We need the arm that carries one motor of a small filming quadcopter. Measure along it from the inner fixing screw. A second M3 screw is at 27.7 mm and the motor axis at 114.7 mm. Two 3 mm plates clamp the root from above and below as far as 34 mm, and their gap can be set anywhere up to 10 mm. The next arm's root meets this one along a line that crosses the arm's axis 6.9 mm behind the inner screw, at 46.8 degrees to it.

Motors are up to 35 mm across, with M3 screws on circles of 16 to 19 mm and a shaft end that needs a 7 mm hole. Each pulls up with 18 N. Flex shows in the film, and arms get knocked in crashes. It flies outdoors. 1,200 a year.

The arm is a cantilever, and flex matters more than strength. I rout it from 8 mm phenolic laminate with its length along the fibres. It is about 14 mm wide near the outer screw and 10.6 mm at the neck, since the moment falls towards the motor.

At the outer screw 18 N acts over 87 mm. The stress is 1,566 / (10.7 × 8² / 6) = 14 MPa. Taking 7 GPa for the laminate, the tip rises about 1 mm.

Four slots cover every bolt circle from 16 to 19 mm, round a 7 mm relief hole. Two prongs reach 23.7 mm from the motor's axis, past a 35 mm motor's 17.5 mm, so a flat wall met from their side strikes the arm first. Straight ahead the margin is only 1.3 mm, and a branch or thin post that comes in between the prongs still strikes the motor. The root is cut to a point whose flank stands just clear of the next arm. Both outer edges are chamfered 0.6 mm.

The model, in FreeCAD:

```python
"""Arm."""

import math
import FreeCAD as App
import Part
from FreeCAD import Vector

ARM_T = 8
M3_CLEAR = 3.2
MOTOR_DIAGONAL = 268
MOTOR_X = 100.5
MOTOR_Y = math.sqrt((MOTOR_DIAGONAL / 2) ** 2 - MOTOR_X**2)
ROOT_X, ROOT_Y = 22, 5
ARM_ANGLE = math.degrees(math.atan2(MOTOR_Y - ROOT_Y, MOTOR_X - ROOT_X))
ARM_L = math.hypot(MOTOR_X - ROOT_X, MOTOR_Y - ROOT_Y)
ARM_SCREW_PITCH = 27.7
ARM_ROOT_W, ARM_HIP, ARM_NECK = 6.5, (22, 7.1), (97, 5.2)  # half widths
PAD_LOBE, PAD_WAIST = (-7.3, 12.2), (2, 8.8)  # from the motor's axis
PRONG_L, PRONG_W, PRONG_ANGLE, PRONG_NOTCH = 23.7, 6.2, 43.5, 6
MOTOR_CIRCLES = (16, 19)  # M3 bolt circles of 22xx to 28xx motors
MOTOR_RELIEF_D, MOTOR_SLOT_W = 7, 3.1
ARM_CHAMFER = 0.6


def polar(r, angle, x=0, y=0):
    return x + r * math.cos(math.radians(angle)), y + r * math.sin(math.radians(angle))


def outline(corners):
    """A face through corners (x, y, radius), each rounded by its radius."""
    points = [Vector(x, y, 0) for x, y, r in corners]
    arcs = []
    for i, (x, y, r) in enumerate(corners):
        p = points[i]
        to_last = (points[i - 1] - p).normalize()
        to_next = (points[(i + 1) % len(points)] - p).normalize()
        half_angle = to_last.getAngle(to_next) / 2
        setback = r / math.tan(half_angle)
        middle = (to_last + to_next).normalize() * (r / math.sin(half_angle) - r)
        arcs.append((p + to_last * setback, p + middle, p + to_next * setback))
    edges = []
    for i, arc in enumerate(arcs):
        edges.append(Part.Arc(*arc).toShape())
        edges.append(Part.LineSegment(arc[2], arcs[(i + 1) % len(arcs)][0]).toShape())
    return Part.Face(Part.Wire(edges))


def about_x(corners):
    """The corners and their mirror image in the x axis."""
    return corners + [(x, -y, r) for x, y, r in reversed(corners) if y]


def slot(x1, x2, width):
    """A face along the x axis, with its end arcs centred on x1 and x2."""
    r = width / 2
    a, b, c, d = Vector(x1, -r, 0), Vector(x2, -r, 0), Vector(x2, r, 0), Vector(x1, r, 0)
    return Part.Face(Part.Wire([
        Part.LineSegment(a, b).toShape(),
        Part.Arc(b, Vector(x2 + r, 0, 0), c).toShape(),
        Part.LineSegment(c, d).toShape(),
        Part.Arc(d, Vector(x1 - r, 0, 0), a).toShape(),
    ]))


flank = math.tan(math.radians(ARM_ANGLE))
tip_u = -ROOT_Y / math.sin(math.radians(ARM_ANGLE)) + 0.05  # the root's flank stands just clear of its neighbour's
prong = polar(PRONG_L, PRONG_ANGLE, ARM_L)
half = [(tip_u, 0, 2), (tip_u + ARM_ROOT_W / flank, ARM_ROOT_W, 2), (*ARM_HIP, 40), (*ARM_NECK, 14),
        (ARM_L + PAD_LOBE[0], PAD_LOBE[1], 5), (ARM_L + PAD_WAIST[0], PAD_WAIST[1], 11),
        (*polar(PRONG_W / 2, PRONG_ANGLE + 90, *prong), 1.4), (*polar(PRONG_W / 2, PRONG_ANGLE - 90, *prong), 1.4), (ARM_L + PRONG_NOTCH, 0, 12)]
arm = outline(about_x(half)).extrude(Vector(0, 0, ARM_T))
arm = arm.makeChamfer(ARM_CHAMFER, [e for e in arm.Edges if e.BoundBox.ZLength < ARM_T / 2])

holes = [Part.makeCylinder(M3_CLEAR / 2, ARM_T, Vector(x, 0, 0)) for x in (0, ARM_SCREW_PITCH)]
holes.append(Part.makeCylinder(MOTOR_RELIEF_D / 2, ARM_T, Vector(ARM_L, 0, 0)))
motor_slot = slot(MOTOR_CIRCLES[0] / 2, MOTOR_CIRCLES[1] / 2, MOTOR_SLOT_W).extrude(Vector(0, 0, ARM_T))
for angle in (45, 135, 225, 315):
    holes.append(motor_slot.rotated(Vector(0, 0, 0), Vector(0, 0, 1), angle).translated(Vector(ARM_L, 0, 0)))
arm = arm.cut(holes)

result = arm
Part.show(result)
```
